- Service cover on the rear of a sheet-steel sensor head, about 2 m above the floor.
- Datum: the underside of the head's floor, and the centreline.
- The open end is flat and vertical. Its side walls are 880 mm apart outside, up to 257 mm. Above that they lean in to 797 mm at the roof, 346 mm up.
- Floor (4 mm), walls and roof (2 mm) all end in that plane.
- A lamp lies flat on the outside of each leaning wall, and reaches 2 mm past the plane to the rear.
- Four M5 threads in the plane: 423 mm either side of centre, 39 and 229 mm up.
- Inside are a radio, a circuit board and a fan, which a technician must reach from a ladder.
- Indoor dust; no load beyond a hand's push.
- 150 a year.

Because floor, walls and roof all end in one plane, a flat sheet can rest on their edges all round. A hand's push is carried by those edges, so the sheet needs no flanges or ribs, and 2 mm S235 is enough. It weighs under 5 kg, which one person can hold in two hands.

The outline follows the head's outside, so the sheet hides the cut edges of walls and roof, and the floor's edge between the walls. Only its leaning edges lie 1 mm further in, because they run right under the lamps, which reach over the sheet's full 2 mm. Flush with the walls' outside, they would have a gap of under 0.1 mm there, which paint and bending tolerance use up, and the sheet could jam. The gap is 1 mm, and the edges still cover half of the walls' 2 mm. Corners have radii of 2 and 4 mm so that they don't cut hands.

Four 5.5 mm holes match the M5 threads. With the sheet off, the whole rear is open. With four plain holes, though, nothing would hold the sheet once the last screw is out: the technician would have one hand on the driver, one on the sheet and none on the ladder, and the sheet could fall 2 m. So the upper two holes are keyholes, each with an 11 mm opening centred 10 mm below the hole and a 5.5 mm slot between them. The sheet then hangs on the upper screws (M5 x 10, heads 9.5 mm). With the lower screws out and the upper ones loosened by five turns, or 4 mm, it is drawn back past the lamps, lifted 10 mm and taken off with both hands. That still leaves no hand for the ladder, so the ladder must have a platform and a guard rail. The long top and bottom edges have no screws, so they only rest against the head and don't seal it, and the keyholes' openings stay uncovered; that is acceptable for indoor dust.

It is laser-cut, then powder coated on its own.

The model, in CadQuery:

```python
"""Head back, drawn flat: x runs across from the centreline, y up from the ground. The underside of the head's floor is at y = 1846."""

import cadquery as cq

TAB_HOLE = 15
HEAD_HALF = 440
HEAD_T = 2
FLOOR_Z = 1846
HEAD_Z1 = 2192
FACE_HALF = 397
SIDES = (-1, 1)  # right, left


def mirrored(half):
    """Corners of one half, and their mirror image across the sketch's y axis."""
    return [*half, *[(-x, y) for x, y in reversed(half)]]


BACK_BOLTS = [(s * (HEAD_HALF - HEAD_T - TAB_HOLE), z) for s in SIDES for z in (1885, 2075)]
KEYHOLE_D, KEYHOLE_DROP = 11, 10  # the opening that passes a screw's head, and how far it lies below the hole

result = (
    cq.Workplane("XY")
    .polyline(mirrored([(HEAD_HALF, FLOOR_Z), (HEAD_HALF, HEAD_Z1 - 91.4), (FACE_HALF + 0.4, HEAD_Z1)]))  # the leaning edges pass 1 under the lamps
    .close()
    .extrude(HEAD_T)
    .edges("|Z and (not <Y)")
    .fillet(4)
    .edges("|Z and <Y")
    .fillet(2)
)

result = result.pushPoints(BACK_BOLTS[::2]).circle(5.5 / 2).cutBlind(HEAD_T)

# keyholes, by which the sheet hangs on its upper screws
result = (
    result.pushPoints([(x, z - KEYHOLE_DROP / 2) for x, z in BACK_BOLTS[1::2]])
    .slot2D(KEYHOLE_DROP + 5.5, 5.5, 90)
    .cutBlind(HEAD_T)
    .pushPoints([(x, z - KEYHOLE_DROP) for x, z in BACK_BOLTS[1::2]])
    .circle(KEYHOLE_D / 2)
    .cutBlind(HEAD_T)
)
```
